- Foot of a removable stand rod on the roof of a laboratory stirrer. It joins the rod to a post inside the case and finishes the joint neatly.
- Roof: 0.8 mm painted steel with a 6.6 mm hole on the rod's axis; flat and free for 20 mm round it.
- From above: an 8 mm steel rod with a square shoulder and an M6 stud 9 mm long, screwed in by hand.
- From below: the post's M6 stud, reaching 7.2 mm above the roof. The studs must not meet.
- A sliding clamp, 19 mm across, may drop down the rod and land on this part.
- A 3 N knock at the rod's top, 206 mm above its shoulder, gives 0.62 N m.
- Wiped with 70% ethanol. One per unit, 4,000 a year.

Two M6 studs enter here from opposite sides, 9 + 7.2 = 16.2 mm in all. A standard M6 coupling nut, 10 mm across flats and 18 mm long, takes both with 1.8 mm between their ends. I mould glass-filled nylon round it.

The nut runs from the underside up to where the rod's shoulder lands, so the 0.62 N m passes from steel to steel and the plastic can't creep and let the rod lean. The nylon holds the nut, covers it and stops a falling clamp.

It rises 5 mm above the nut with an 8.2 mm bore that guides the rod's foot. Outside it steps from 25.5 mm at the roof to 15 mm at the top, 23 mm up. A ring-shaped hollow, 7 mm deep, is cored out of the underside so that the wide base doesn't become a thick lump that sinks. The outer faces are drafted.

The part in FreeCAD (millimetres):

```python
"""Rod socket."""

import math

import FreeCAD as App
import Part
from FreeCAD import Vector

ROD_D = 8
SOCKET_STEPS = [(25.5, 3), (24, 9.5), (19, 16.5), (15, 23)]  # diameter and top of each step
SOCKET_NUT_AF, SOCKET_NUT_H = 10, 18  # DIN 6334 M6
BORE_PLAY = 0.2
ROD_BORE = ROD_D + BORE_PLAY


def turned(*points):
    """A solid of revolution from (r, z) corners; a third number rounds that corner."""
    corners = [Vector(p[0], 0, p[1]) for p in points]
    edges = []
    last = corners[-1]  # the last corner stays sharp
    for i, p in enumerate(points):
        corner = corners[i]
        if len(p) == 3:
            radius = p[2]
            back = (corners[i - 1] - corner).normalize()
            ahead = (corners[i + 1] - corner).normalize()
            half = back.getAngle(ahead) / 2
            setback = radius / math.tan(half)
            start, end = corner + back * setback, corner + ahead * setback
            middle = corner + (back + ahead).normalize() * (radius / math.sin(half) - radius)
            edges.append(Part.makeLine(last, start))
            edges.append(Part.Arc(start, middle, end).toShape())
            last = end
        else:
            edges.append(Part.makeLine(last, corner))
            last = corner
    section = Part.Face(Part.Wire(edges))
    return section.revolve(Vector(0, 0, 0), Vector(0, 0, 1), 360)


def hexagon(flats, height):
    radius = flats / 2 / math.cos(math.pi / 6)
    corners = [Vector(radius * math.cos(i * math.pi / 3), radius * math.sin(i * math.pi / 3), 0) for i in range(6)]
    return Part.Face(Part.makePolygon(corners + corners[:1])).extrude(Vector(0, 0, height))


(d0, h0), (d1, h1), (d2, h2), (d3, h3) = SOCKET_STEPS
bore = ROD_BORE / 2
part = turned((0, 0), (7.2, 0), (7.4, h1 - 2.5), (d1 / 2 - 3, h1 - 2.5), (d0 / 2 - 2.8, 0), (d0 / 2, 0), (d0 / 2 - 0.05, h0, 0.4),
              (d1 / 2, h0), (d1 / 2 - 0.4, h1, 2), (d2 / 2, h1), (d2 / 2 - 0.3, h2, 1.6), (d3 / 2, h2), (d3 / 2 - 0.3, h3, 0.8),
              (bore + 0.05, h3), (bore, SOCKET_NUT_H), (0, SOCKET_NUT_H))
part = part.cut(hexagon(SOCKET_NUT_AF, SOCKET_NUT_H))

result = part
Part.show(result)
```
